Two plastic mouldings of a small servo's gearbox meet at a flat joint that must keep water out at a depth of 1 m. Design the seal for it.

- The groove lies in the lower moulding, 0.87 mm deep and 1.05 mm wide, round the foot of a lip that stands up inside the upper moulding's wall. The flat end of that wall covers the groove's outer 0.75 mm; the inner 0.3 mm is open to the gap between lip and wall.
- Its outer edge is an eight-sided loop, 38.9 x 19.2 mm, with corners cut 5.74 mm at 45 degrees and rounded to 2.35 mm.
- Eight ribs, each 1 mm wide, stand on its inner side and narrow it to 0.75 mm there.
- Both mouldings may warp, so the joint can stand open by 0.1 mm in places.
- Grease inside, mud and water outside.
- The seal has to stay put while the upper part is lowered over it.
- 50,000 a year.

Warp decides the section. A 0.7 mm round cord squeezed 24% would drop to about 10% where the joint opens by 0.1 mm. This seal is an oval, 1.15 mm high and 0.85 wide. In the 0.87 mm groove it is also squeezed 24%, but a 0.1 mm gap still leaves 16%.

The oval lies against the groove's outer edge, which puts its crest 0.33 mm inside the edge of the flat face that squeezes it. It fills 0.77 of the groove's 0.91 mm², so the rubber has room to spread. At the eight ribs it is 0.1 mm wider than the groove, and that light pinch holds it during assembly. The groove has only 0.65 mm² there, so some rubber must move along it to either side of each 1 mm rib.

It is NBR, which stands the grease, and it is moulded to the groove's eight-sided path, so it lies in place without being stretched round the corners. The mould parts at the seal's middle plane, which keeps flash off the upper and lower crests, where it seals.

CAD program (build123d, mm):

```python
"""Top seal. An oval gasket, drawn about its middle plane; the lip's ribs hold it in its groove"""

import math
from build123d import *

CASE_L = 40
CASE_W = 20.3
WALL = 1.3
ROOM_L, ROOM_W = CASE_L - 2 * WALL, CASE_W - 2 * WALL
ROOM_CUT, ROOM_R = 5.3, 1.6  # the room's corners pass inside the screws
GLAND_OUT = 0.75
TOP_SEAL_W = 0.85
TOP_SEAL_H = 1.15


def room_corners(grow=0):
    x, y, cut = ROOM_L / 2 + grow, ROOM_W / 2 + grow, ROOM_CUT + grow * (2 - math.sqrt(2))
    half = [(x, cut - y), (x, y - cut), (x - cut, y), (cut - x, y)]
    return half + [(-u, -v) for u, v in half]


def room_outline(z, grow=0):
    """The eight-sided room that the lips, seals and their grooves follow."""
    with BuildSketch(Plane.XY.offset(z)) as outline:
        Polygon(*room_corners(grow), align=None)
        fillet(outline.vertices(), ROOM_R + grow)
    return outline.sketch


path = room_outline(0, GLAND_OUT - TOP_SEAL_W / 2).wire()
with BuildPart() as seal:
    with BuildSketch(Plane(path @ 0, x_dir=(0, 0, 1), z_dir=path % 0)):
        Ellipse(TOP_SEAL_H / 2, TOP_SEAL_W / 2)
    sweep(path=path)

result = seal.part
```
